Under the floor of a heated quartz vessel lies a flat heater that adds about 400 W at 12 A, in series with the main one. The seat is flat from 43.2 to 122.7 mm radius round the vessel's axis; inside that is a well with temperature sensors. On one side a channel 40 mm wide runs outward from the well with all the sensor leads and must stay unheated. The two heater leads, 2.4 mm thick, are welded on inside this channel, 15 mm to the same side of its centre line. It works at up to 260 °C, bedded in soft silicone above and below. One goes into each of 100 tanks a year.

400 W at 12 A means about 2.8 ohms. In 0.1 mm nichrome foil I come close with a track 11 mm wide and 2.9 m long: 0.00109 × 2908 / (0.1 × 11) = 2.9 ohms.

A spiral would have to cross the lead channel on every turn. I use six open rings instead, at 51 to 116 mm radius, all broken by the same 40 mm gap. Bridges on alternate sides of the gap join them into one track. The inner and outer rings run on 10 mm into the gap as tabs, both on the same side, where the leads are welded.

The rings are 2 mm apart and cover 45.5 to 121.5 mm radius, just inside the flat seat. The laser cuts the foil in one piece, with 0.5 mm radii at the corners.

The part in OpenSCAD (millimetres):

```openscad
// Floor element. Open foil rings, bridged on alternate sides of their gap into one track.

$fn = 360;

FLOOR_Z = 35.5;
BOND_T = 0.5;
FOIL = 0.1;
TAB_L = 10;
FLOOR_FOIL_Z = FLOOR_Z - BOND_T - FOIL;
RINGS = 6;
FIRST_RING_R = 51;
RING_W = 11;
RING_PITCH = 13;
RING_GAP = 40;  // the gap keeps the lead channel unheated
RING_RADII = [for (i = [0 : RINGS - 1]) FIRST_RING_R + i * RING_PITCH];
BOARD_R = 160;
FILLET_R = 0.5;

bridge_y = (RING_GAP + RING_W) / 2;
ends = [for (radius = RING_RADII) sqrt(pow(radius, 2) - pow(bridge_y, 2))];

// Rectangle that starts at x = 0 and is centred on y = 0
module from_left(length, width) {
    translate([0, -width / 2]) square([length, width]);
}

module rings() {
    for (radius = RING_RADII)
        difference() {
            circle(radius + RING_W / 2);
            circle(radius - RING_W / 2);
        }
}

module bridges() {
    for (i = [0 : RINGS - 2])
        translate([ends[i], bridge_y * pow(-1, i)])
            from_left(ends[i + 1] - ends[i], RING_W);
}

// the gap; the first and last rings run on into it as tabs
module gap() {
    difference() {
        intersection() {
            from_left(BOARD_R, RING_GAP);
            circle(RING_RADII[RINGS - 1] - RING_PITCH / 2);
        }
        circle(RING_RADII[0] + RING_PITCH / 2);
    }
    translate([0, TAB_L / 2]) from_left(BOARD_R, RING_GAP - TAB_L);
}

module track() {
    // inner corners, then outer corners
    offset(r = -FILLET_R) offset(delta = FILLET_R)
        offset(r = FILLET_R) offset(delta = -FILLET_R)
            difference() {
                union() {
                    rings();
                    bridges();
                }
                gap();
            }
}

translate([0, 0, FLOOR_FOIL_Z])
    linear_extrude(height = FOIL)
        track();
```
